Design the pivot on which a medical arm swings about a fixed post. Heights are in mm from the joint face, up positive.

- Arm: an aluminium hub with a 28 mm reamed bore from 0.5 to 23.5, a 30.4 mm relief below it that clears the upper bush's flange, and a 33 mm room above. The pivot must turn with the arm and must not let it lift off.
- Post: two flanged bushes, 20 mm bore, with outer faces at 0 and -43.
- Below them come a 1.5 mm washer, a disc spring (1.65 mm as fitted, 285 N) and an M16 x 1.5 nut, 6 mm high. The room there is 33 mm wide. The washer's hole has two flats, 14.4 mm apart. It must turn with the pivot, or the drag would undo the nut.
- A 4 mm cable and its contacts pass through the middle.

The stretched arm bends the joint with 55 N m. It swings daily, by hand, without lubrication. 100 a year.

The 55 N m peak where the pin leaves the hub. With a 19.95 mm journal and a 10.5 mm bore, the section modulus is 720 mm³ and the stress 76 MPa. I choose 420 stainless, tempered to a yield of 600 MPa, since it also gives the bushes a rust-resistant journal.

Above the joint face the pin widens to 28.08 mm and is pressed into the arm's bore. This long seat spreads the moment: 6 x 55,000 / (28 x 22.8²) = 23 MPa at its ends. A 32 mm head on top bears on the hub, so the arm stays on even if the fit slackens.

Below the bushes follows the M16 x 1.5 thread. Two flats, 14.2 mm apart, are milled along it and key the washer. Everything else is turned from bar. Both mouths of the bore are chamfered so that they do not cut the cable.

CAD program (CadQuery, mm):

```python
"""Post pin."""

import cadquery as cq

PIN_D = 20
PIN_BORE = 10.5
PIN_THREAD = 16
PIN_FLATS = 14.2
ROOT_SEAT = 28
ROOT_SEAT_H = 23.5
ROOT_PRESS = 0.08
ROOT_HEAD = (32, 1.5)
GAP = 1.5
POST_WEB = 40
WASHER_T = 1.5
SPRING_H = 1.65
NUT_H = 6
PLAY = 0.05


def stack(web):
    """The undersides of the lower bush, the thrust washer, the disc spring and the nut."""
    bush = -web - 2 * GAP
    return bush, bush - WASHER_T, bush - WASHER_T - SPRING_H, bush - WASHER_T - SPRING_H - NUT_H


def root_pin_profile(web):
    """The post pin: an M16 x 1.5 thread and journal under a long seat, and a head that keeps the arm on."""
    shoulder, end = stack(web)[0] + 0.4, stack(web)[3] - 0.25
    head, t = ROOT_HEAD
    top = ROOT_SEAT_H + t
    return [(PIN_BORE + 1.2, end), (PIN_THREAD - 2.2, end), (PIN_THREAD, end + 1.1), (PIN_THREAD, shoulder),
            (PIN_D - 1, shoulder), (PIN_D - PLAY, shoulder + 0.5), (PIN_D - PLAY, 0),
            (ROOT_SEAT - 0.5, 0), (ROOT_SEAT + ROOT_PRESS, 0.7), (ROOT_SEAT + ROOT_PRESS, ROOT_SEAT_H), (head, ROOT_SEAT_H), (head, top),
            (PIN_BORE + 2, top), (PIN_BORE, top - 1), (PIN_BORE, end + 0.6)]


profile = root_pin_profile(POST_WEB)

pin = (
    cq.Workplane("XZ")
    .polyline([(d / 2, z) for d, z in profile])
    .close()
    .revolve(360, (0, 0), (0, 1))
)

flats = (
    cq.Workplane("XY", origin=(0, 0, profile[3][1]))
    .pushPoints([(0, k * (PIN_FLATS / 2 + 2)) for k in (-1, 1)])
    .rect(PIN_D, 4)
    .extrude(-PIN_D)
)

result = pin.cut(flats)
```
